Damping piston for a small oil-filled shock absorber, eight to a car, 1,200 a year.
- It slides in an anodised aluminium bore of 16 mm, in silicone oil, over a 31 mm stroke.
- It sits on the rod's M4 thread, clamped between two steel washers of 9 mm outside diameter. The thread leaves room for 3.4 mm of piston at most.
- Oil must pass it in both directions at the same rate, and the washers must not cover its passages.
- Customers tune the damping with thicker or thinner oil, so the passages may be fixed.
- It must not scratch the bore if the rod leans.

Acetal slides on anodised aluminium without scoring it and turns cleanly from rod, so there is no tool to pay for. The washers spread the nut's pressure, but all of it still passes through the plastic. The nylon lock nut is therefore only run up snug: a full 3 N m would press with about 3.75 kN on 49 mm², or 76 MPa, and crush the acetal.

The disc is 15.9 mm across, which leaves 0.05 mm a side in the bore. That is enough to run freely, while most of the oil must go through the ports. It is 3 mm thick, within the 3.4 mm on the thread, and 0.4 mm chamfers keep its edges from digging in when the rod leans. Its hole is 4.1 mm for the M4 thread.

Two plain 1.5 mm ports let the oil through equally both ways. They lie on a 5.5 mm radius, so their inner edges are 4.75 mm out and clear the washers' 4.5 mm. They face each other, so the oil's push doesn't tip the piston. The damping that this gives is to be tried with a few grades of oil.

The model, in CadQuery:

```python
"""Piston."""

import cadquery as cq

RUN = 0.05  # running clearance on each side of the piston
SHOCK_BORE = 16
ROD_THREAD = 4
PISTON_T = 3
PISTON_PORT = 1.5
PISTON_PORT_R = 5.5


def ring(bore, outside, height, chamfer_size):
    return (
        cq.Workplane("XY")
        .circle(outside / 2)
        .extrude(height)
        .edges()
        .chamfer(chamfer_size)
        .faces(">Z")
        .workplane(origin=(0, 0, height))
        .hole(bore)
    )


piston = (
    ring(ROD_THREAD + 0.1, SHOCK_BORE - 2 * RUN, PISTON_T, 0.4)
    .faces(">Z")
    .workplane(origin=(0, 0, PISTON_T))
    .polarArray(PISTON_PORT_R, 0, 360, 2)
    .hole(PISTON_PORT)
)

result = piston
```
